When a robot's control fails, something solid has to end the lower arm's travel. The same piece is to serve at the shoulder and at the elbow, on the arm's flat aluminium side face.

- Place: centred 356 mm from the shoulder axis, and 240 mm from the elbow axis.
- It carries a bought polyurethane pad, 48 x 48 x 20 mm, on each side, and is struck from either direction.
- At contact, the radial line of the stop that it meets is 16° from its own. The shoulder's stops are flat, with faces 32 mm off their radial line; the elbow's faces are radial. The pads must land flat on both.
- The shoulder's stops reach from 6 to 52 mm off the arm's face, the elbow's from 4 to 88.
- A ring of 327 mm radius turns inside it at the shoulder.
- Worst blow: 12,800 N m at the elbow, or 53 kN.
- 1,200 a year.

A pad lands flat only if its flank leans by the 16° between the two radial lines, so the block is a wedge that widens away from the axis. Pad face to block centre must be 356 × sin 16° - 32 = 66 mm at the shoulder and 240 × sin 16° = 66 mm at the elbow. The two agree, so one block does for both.

Less the pad, that makes it 96 mm wide at the middle. It is 52 mm long, which leaves 3 mm to the turning ring, and 50.8 mm high, enough to back a whole pad.

Two M16 screws and a 16 mm dowel hold it. The blow at mid-height tips it with 53 × 25.4 = 1,350 N m, about 17 kN on the far screw. The dowel takes what friction doesn't.

Flame-cut S235 plate suits it: the pads are bonded on and need no machined flank. Only the holes are drilled and reamed, in a jig.

The model, in build123d:

```python
"""Stop block. Its origin is its centre, on the arm's face; x runs away from the axis, and z away from the arm."""

import math
from functools import cache
from typing import NamedTuple
from build123d import *

LEAD_IN = 0.8
CLEARANCE = {3: 3.4, 4: 4.5, 5: 5.5, 6: 6.6, 8: 9, 10: 11, 12: 13.5, 16: 17.5, 20: 22}
COUNTERBORE = {5: 10, 6: 11, 8: 15, 10: 18, 12: 20, 16: 31, 20: 40}
BLOCK = (362, 64, 350)
STOP_PAD = (48, 20)
STOP_WEDGE = 16
STOP_DEEP = 52
STOP_HIGH = 50.8
STOP_BOLT = 26
SHOULDER_STOP_R = 356
ADD = Mode.ADD
CUT = Mode.SUBTRACT


def down(z, x=0, y=0):
    return Plane((x, y, z), (1, 0, 0), (0, 0, -1))


def spots(at, points):
    return [Plane(at.location * Pos(*point)) for point in points]


def area_of(points):
    """Positive if the corners run counter-clockwise."""
    return sum(a[0] * b[1] - a[1] * b[0] for a, b in zip(points, points[1:] + points[:1])) / 2


def broken(points):
    """Each corner of a polygon as the points that stand for it: one; two for a chamfer, "C1"; three for a radius, "R8"."""
    out = []
    for before, here, after in zip(points[-1:] + points[:-1], points, points[1:] + points[:1]):
        corner = Vector(*here[:2])
        if len(here) == 2:
            out.append([corner])
            continue
        a, b, size = (Vector(*before[:2]) - corner).normalized(), (Vector(*after[:2]) - corner).normalized(), float(here[2][1:])
        half = math.radians(a.get_angle(b)) / 2
        if here[2][0] == "C":
            out.append([corner + a * size, corner + b * size])
        else:
            out.append([corner + a * (size / math.tan(half)), corner + (a + b).normalized() * (size / math.sin(half) - size), corner + b * (size / math.tan(half))])
    return out


def outline(points, radius=0):
    """A face from its corners; with a radius, all of them are rounded."""
    points = points if area_of(points) > 0 else points[::-1]
    corners, edges = broken([(*p[:2], f"R{radius}") if radius and len(p) == 2 else p for p in points]), []
    for here, after in zip(corners, corners[1:] + corners[:1]):
        if len(here) > 1:
            edges.append(Edge.make_line(*here) if len(here) == 2 else Edge.make_three_point_arc(*here))
        if (after[0] - here[-1]).length > 1e-6:
            edges.append(Edge.make_line(here[-1], after[0]))
    return Face(Wire(edges))


def prism(face, start, end, at=Plane.XY, mode=ADD, draft=0):
    """Extrudes an outline along the plane's normal; with draft it narrows toward the end."""
    solid = extrude(face, abs(end - start), dir=(0, 0, 1), taper=draft, mode=Mode.PRIVATE).solid()
    add((solid if end > start else solid.mirror(Plane.XY)).moved(at.offset(start).location), mode=mode)


def section_of(profile):
    """A profile of (diameter, z) as corners of (radius, z)."""
    return [(p[0] / 2, *p[1:]) for p in profile]


def turn(profile, at=Plane.XY, mode=ADD):
    """Revolves a profile of (diameter, z) about the plane's normal."""
    revolve(Plane(at.origin, at.x_dir, -at.y_dir) * outline(section_of(profile)), Axis(at.origin, at.z_dir), mode=mode)


def rod(diameter, start, end, at=Plane.XY, mode=ADD, draft=0):
    turn([(0, start), (diameter, start), (diameter - 2 * abs(end - start) * math.tan(math.radians(draft)), end), (0, end)], at, mode)


class Holes(NamedTuple):
    """Drilled from the planes' side, with a thread of that pitch, reamed, or under a counterbore (diameter, depth)."""
    places: list
    d: float
    depth: float
    pitch: float = 0
    head: tuple = (0, 0)
    reamed: bool = False

    @property
    def drill(self):
        return math.floor((self.d - self.pitch) * 10 + 0.51) / 10 if self.pitch else self.d - (0.3 if self.d < 13 else 0.5) * self.reamed

    @property
    def drill_depth(self):
        return self.depth + (2.5 * self.pitch if self.pitch else 1.5)

    @property
    def point(self):
        return self.drill / 2 * math.tan(math.radians(20)) if self.drill <= 25 else 0


class Seat(NamedTuple):
    """A stepped bore of (diameter, depth), with a lead-in at the step that fits."""
    at: Plane
    steps: list


class DeepSeat(NamedTuple):
    """A bore too deep for an end mill, swept out with a disc cutter."""
    at: Plane
    d: float
    depth: float


class Spigot(NamedTuple):
    """A machined pilot that stands on a land."""
    at: Plane
    d: float
    height: float


def clear(places, thread, depth, sink=0):
    return Holes(places, CLEARANCE[thread], depth, head=(COUNTERBORE[thread], sink) if sink else (0, 0))


def reamed(places, diameter, depth):
    return Holes(places, diameter, depth, reamed=True)


def hole_profile(hole):
    (head, sink), above = hole.head, 4
    top = [(head, above), (head, -sink), (hole.d, -sink)] if sink else [(hole.d, above)]
    step = [(hole.d, -hole.depth), (hole.drill, -hole.depth)] if hole.drill < hole.d else []
    return [(0, above), *top, *step, (hole.drill, -hole.drill_depth), (0, -hole.drill_depth - hole.point)]


def fit_of(seat):
    """The step of a seat that takes a part, below any spot face: its diameter, and the depths at which it starts and ends."""
    starts = [0] + [depth for _, depth in seat.steps]
    return next((diameter, start, end) for (diameter, end), start in zip(seat.steps, starts) if end - start > 4)


def seat_profile(seat):
    points, level = [], 0
    for diameter, depth in seat.steps:
        lead_in = LEAD_IN * (diameter == fit_of(seat)[0])
        points += [(diameter + 2 * lead_in, -level)] + [(diameter, -level - lead_in)] * (lead_in > 0) + [(diameter, -depth)]
        level = depth
    return [(0, 0.5), (points[0][0], 0.5), *points[fit_of(seat)[1] > 0:], (0, -level)]


def machine(cuts):
    """Gives the part its spigots, seats and holes."""
    for cut in cuts:
        if isinstance(cut, Spigot):
            turn([(0, 0), (cut.d, 0), (cut.d, cut.height, f"C{LEAD_IN}"), (0, cut.height)], cut.at)
    for cut in cuts:
        if isinstance(cut, Seat):
            turn(seat_profile(cut), cut.at, CUT)
        if isinstance(cut, DeepSeat):
            rod(cut.d, 0, -cut.depth, cut.at, CUT)
    drills = [(Solid.revolve(Plane.XZ * outline(section_of(hole_profile(cut))), 360, Axis.Z), cut.places) for cut in cuts if isinstance(cut, Holes)]
    if drills:
        add([drill.moved(at.location) for drill, places in drills for at in places], mode=CUT)


def sheet_of(face, thickness, cuts=()):
    with BuildPart() as sheet:
        prism(face, 0, thickness)
        machine(cuts)
    return sheet.part


STOP_SIDE = (SHOULDER_STOP_R * math.sin(math.radians(STOP_WEDGE)) - BLOCK[1] / 2 - STOP_PAD[1]) / math.cos(math.radians(STOP_WEDGE))
STOP_BOLTS = [(0, -STOP_BOLT), (0, STOP_BOLT)]


def stop_block_outline():
    flare = STOP_DEEP / 2 * math.tan(math.radians(STOP_WEDGE))
    return outline([(-STOP_DEEP / 2, flare - STOP_SIDE), (STOP_DEEP / 2, -flare - STOP_SIDE), (STOP_DEEP / 2, STOP_SIDE + flare), (-STOP_DEEP / 2, STOP_SIDE - flare)], 2)


def stop_block_cuts():
    return [clear(spots(down(0), STOP_BOLTS), 16, STOP_HIGH + 1), reamed([down(0)], 16, STOP_HIGH + 1)]


@cache
def make_stop_block():
    return sheet_of(stop_block_outline(), STOP_HIGH, stop_block_cuts())


result = make_stop_block()
```
